The lower half of a pool robot's carrying grip, where the fingers pull.

- Datum: robot's middle at the level of the tracks' tread, 4.6 above the floor; x forward, y left, z up, in mm.
- The upper half, a moulded cap with a 2.5 wall, meets it on a level joint at z 204. The cap is 34 wide (x -166 to -132) and 8 high within 50 of the middle, and widens to 44 beyond y ±88.
- The cap has six bosses, 7 across at the tip, at y ±17, ±51 and ±84, each with a pilot for a 3.5 mm screw. They cross the joint at x -151, lean 40° rearward as they rise, and end 6 below the joint along that lean.
- Legs stand at each end, with inner faces at y ±104. The cap is tied to them at y ±119.
- Load: 200 N upward at mid-span, by a wet hand.
- Cap and grip may shrink differently in moulding.
- 3,000 a year, for sun and pool water.

Alone, a shallow open trough bends easily over the 238 mm between the ties. Joined to the cap it makes a closed tube, about 21 × 34 mm at the waist. The moment is 200 × 238/4 = 11,900 N mm, and the stress about 13 MPa, which ASA bears.

The two halves must not slide on each other, so each cap boss plugs into a socket 7.1 mm wide. Only the one at y 17 is round. The other five are slots 0.6 mm longer along the grip, which take up the difference in shrinkage. But that is also the way the halves slide when the grip bends: five bosses can move 0.35 mm either way before they hold, and the round one cannot stop this alone, so plugs and screws by themselves would not assure the closed tube and its 13 MPa. The joint's two rims are therefore bonded at assembly, over their whole length and 2.5 mm width, with a two-part methacrylate adhesive, which suits ASA and fills the slight gaps between moulded rims. The bond carries about 770 N on 515 mm² each side of the middle, or 1.5 MPa; such adhesives commonly hold over 5 MPa on ASA. The screws enter from below in deep wells, and hold the halves together while the bond sets.

The trough has a 2.5 mm wall, is 13 mm deep in the middle and 17 mm at the ends, and is rounded for the fingers. A rib joins the six wells. It is injection moulded along the bosses' lean, so sockets and wells need no slides. At 207 mm long it leaves 0.5 mm to each leg.

The model, in build123d:

```python
"""Grip."""

import math
from functools import cache
from build123d import *

THIN = 2.5
DRAFT = 0.6
SLOT_PLAY = 0.6
THIN_R = THIN / 2
RIB_R = 0.6
LINE_W = 1.2
LINE_DEPTH = 0.5
RAKE, GRIP_Z, GRIP_X, GRIP_H = 40, 204, (-172, -128), 11
LEG_Y = (104, 133)
LEG_R = 14
WAIST_X = (-166, -132)
WAIST_H = 8
WAIST_Y = (50, 88)
CAP_SEAM = 93
TIE_AT = (-152, 119)
GRIP_SCREW_Y = (-84, -51, -17, 17, 51, 84)
GRIP_SEAT = 6
GRIP_PILOT = GRIP_SCREW_Y[3]
UP = (0, 0, 1)
SIDES = (1, -1)
RAKED = Plane(origin=(0, 0, 0), x_dir=(math.cos(math.radians(RAKE)), 0, math.sin(math.radians(RAKE))), z_dir=(-math.sin(math.radians(RAKE)), 0, math.cos(math.radians(RAKE))))


def tan(degrees):
    return math.tan(math.radians(degrees))


def pin(at, way, d, length, draft=0.0):
    """A round pin of diameter d at its root, which narrows by the draft along way."""
    plane = Plane(origin=at, z_dir=way)
    return Solid.make_cone(d / 2, d / 2 - length * tan(draft), length, plane) if draft else Solid.make_cylinder(d / 2, length, plane)


def block(x0, x1, y0, y1, z0, z1):
    return Solid.make_box(abs(x1 - x0), abs(y1 - y0), abs(z1 - z0), Plane((min(x0, x1), min(y0, y1), min(z0, z1))))


def rib(a, b, z0, z1, thick, draft=DRAFT):
    """A drafted rib from a to b in plan, thick at z0."""
    a, b = Vector(*a), Vector(*b)
    way, less = (b - a).normalized(), abs(z1 - z0) * tan(draft)
    side = Vector(-way.Y, way.X)
    ring = lambda z, e: Wire.make_polygon([p + Vector(0, 0, z) for p in (a + way * e - side * (thick / 2 - e), b - way * e - side * (thick / 2 - e), b - way * e + side * (thick / 2 - e), a + way * e + side * (thick / 2 - e))])
    return Solid.make_loft([ring(z0, 0), ring(z1, less)], True)


def half_section(profile):
    """A face in the xz plane through (radius, z); a third number rounds that corner."""
    face = Face(Wire.make_polygon([(r, 0, z) for r, z, *_ in profile]))
    for r, z, corner in (p for p in profile if len(p) > 2):
        face = face.fillet_2d(corner, face.vertices().sort_by_distance((r, 0, z))[:1])
    return face


def turned(*profile):
    """A body of revolution about z."""
    return Solid.revolve(half_section(profile), 360, Axis.Z)


def slotted(*profile):
    """A body of revolution about z, drawn out along y by SLOT_PLAY."""
    face = Pos(0, SLOT_PLAY / 2) * half_section(profile)
    half = Solid.revolve(face, 180, Axis((0, SLOT_PLAY / 2, 0), UP)).fuse(Solid.extrude(face, (0, -SLOT_PLAY, 0)))
    return half.fuse(Rot(0, 0, 180) * half)


def blend(builder, radius, where=lambda edge: True):
    """Rounds the inside corners that the last feature has made."""
    fillet(builder.edges(Select.NEW).filter_by(where), radius)


def faired(corners, t):
    """The point at t (0 to 1) of the cubic spline that is drawn inside these corners."""
    spans = len(corners) - 3
    k = min(max(int(t * spans), 0), spans - 1)
    knots = [min(max(i - 3, 0), spans) / spans for i in range(k, k + 8)]
    p = [complex(*c) for c in corners[k:k + 4]]
    for level in (1, 2, 3):
        p = [a + (b - a) * (t - knots[j + level]) / (knots[j + 4] - knots[j + level]) for j, (a, b) in enumerate(zip(p, p[1:]))]
    return p[0].real, p[0].imag


def ease(v):
    v = min(max(v, 0), 1)
    return v * v * (3 - 2 * v)


def steps(*runs):
    """Values from mark to mark: first mark, number of steps, next mark, and so on."""
    return [a + (b - a) * k / n for a, n, b in zip(runs[::2], runs[1::2], runs[2::2]) for k in range(n)] + [runs[-1]]


def curve(points):
    return Edge.make_spline(points, parameters=list(range(len(points))))


def sheet(sections):
    """A smooth face lofted through open sections."""
    return Shell.make_loft([Wire([curve(points)]) for points in sections]).face()


def lofted(sections):
    """A solid through open sections, each closed by its chord."""
    top = sheet(sections)
    middle = sections[len(sections) // 2]
    rims = [min(top.edges(), key=lambda e: e.distance_to(p)) for p in (middle[0], middle[-1])]
    ends = [Face(Wire([curve(points), Edge.make_line(points[-1], points[0])])) for points in (sections[0], sections[-1])]
    return Solid(Shell([top, Face.make_surface_from_curves(rims[0], rims[1].reversed()), *ends]))


@cache
def grip_form(way, inset):
    """The cap (way 1) or the trough under it (-1): round on one side, and sloped on the other."""
    end = LEG_Y[1] if way > 0 else LEG_Y[0] - 0.5
    if way > 0:
        rows = [(y, 0, 0) for y in steps(0, 14, end - LEG_R - 4)] + [(end - LEG_R + (LEG_R - inset) * math.sin(a), (LEG_R - inset) * (1 - math.cos(a)), 1 - math.cos(a) ** 0.6) for a in map(math.radians, (0, 20, 40, 55, 68, 78))]
    else:
        rows = [(y, 0, 0) for y in steps(0, 14, end - inset)]
    sections = []
    for y, narrower, lower in [(-y, n, k) for y, n, k in rows[:0:-1]] + rows:
        out = ease((abs(y) - WAIST_Y[0]) / (WAIST_Y[1] - WAIST_Y[0]))
        x0, x1 = (a + (b - a) * out for a, b in zip(WAIST_X, GRIP_X))
        high = (WAIST_H + (GRIP_H - WAIST_H) * out if way > 0 else WAIST_H + 5 + 4 * out) - inset
        high, past = high * (1 - lower), 1.0 if inset else 0.0
        a, b = (x0 + inset + narrower, x1 - 1.5 * inset - narrower) if way > 0 else (x1 - inset, x0 + 1.5 * inset)
        corners = [(a, -past), (a, 0.6 * high), (a + way * 0.45 * high, high), ((a + b) / 2 - way * 0.3 * high, high), (b - way * 1.1 * high, high), (b - way * 0.55 * high, 0.55 * high), (b + way * past, -past)]
        sections.append([(x, y * (1 - h * tan(3) / end), GRIP_Z + way * h) for x, h in (faired(corners, t) for t in steps(0, 16, 1))])
    return lofted(sections)


def grip_screw(y, down):
    return Vector(TIE_AT[0] + 1, y, GRIP_Z) - RAKED.z_dir * down


def spine(half, root, tip, thick):
    """A rib along the grip's screws."""
    return Location(Plane(origin=grip_screw(0, 0), x_dir=RAKED.x_dir, z_dir=RAKED.z_dir)) * rib((0, -half), (0, half), root, tip, thick)


def cap_seams(way):
    return [block(-200, -100, s * CAP_SEAM - LINE_W / 2, s * CAP_SEAM + LINE_W / 2, GRIP_Z, GRIP_Z + way * 30) - grip_form(way, LINE_DEPTH) for s in SIDES]


def trough_wells():
    """A socket for each of the cap's bosses, and under it the well of its screw. One round socket sets the cap; the others are slots along the grip, which take up the two mouldings' shrinkage. The joint's rims are bonded, so that the halves can't slide in these slots."""
    socket, well = ((0, -8), (4.1, -8), (4, -3.5), (3.58, -2.9), (3.55, 0), (1.9, 0), (1.9, 2.2), (0, 2.2)), turned((0, 2.2), (3.7, 2.2), (4, 28), (0, 28))
    return [Location(Plane(origin=grip_screw(y, GRIP_SEAT), x_dir=RAKED.x_dir, z_dir=-RAKED.z_dir)) * (turned if y == GRIP_PILOT else slotted)(*socket).fuse(well) for y in GRIP_SCREW_Y]


@cache
def make_grip():
    with BuildPart() as grip:
        add(grip_form(-1, 0))
        add(grip_form(-1, THIN), mode=Mode.SUBTRACT)
        fillet([e for e in grip.edges(Select.LAST) if e.center().Z < GRIP_Z - THIN], THIN_R)  # inside each end wall
        add(cap_seams(-1), mode=Mode.SUBTRACT)
        add(grip_form(-1, 1.2) & spine(GRIP_SCREW_Y[-1] - 4.5, -25, 3 - GRIP_SEAT, 2.3))
        blend(grip, RIB_R, lambda e: e.length > GRIP_H)
        add([grip_form(-1, 1.2) & pin(grip_screw(y, GRIP_SEAT - 3.5), -RAKED.z_dir, 11.2, 28, -DRAFT) for y in GRIP_SCREW_Y])
        add(trough_wells(), mode=Mode.SUBTRACT)
    return grip.part


result = make_grip()
```
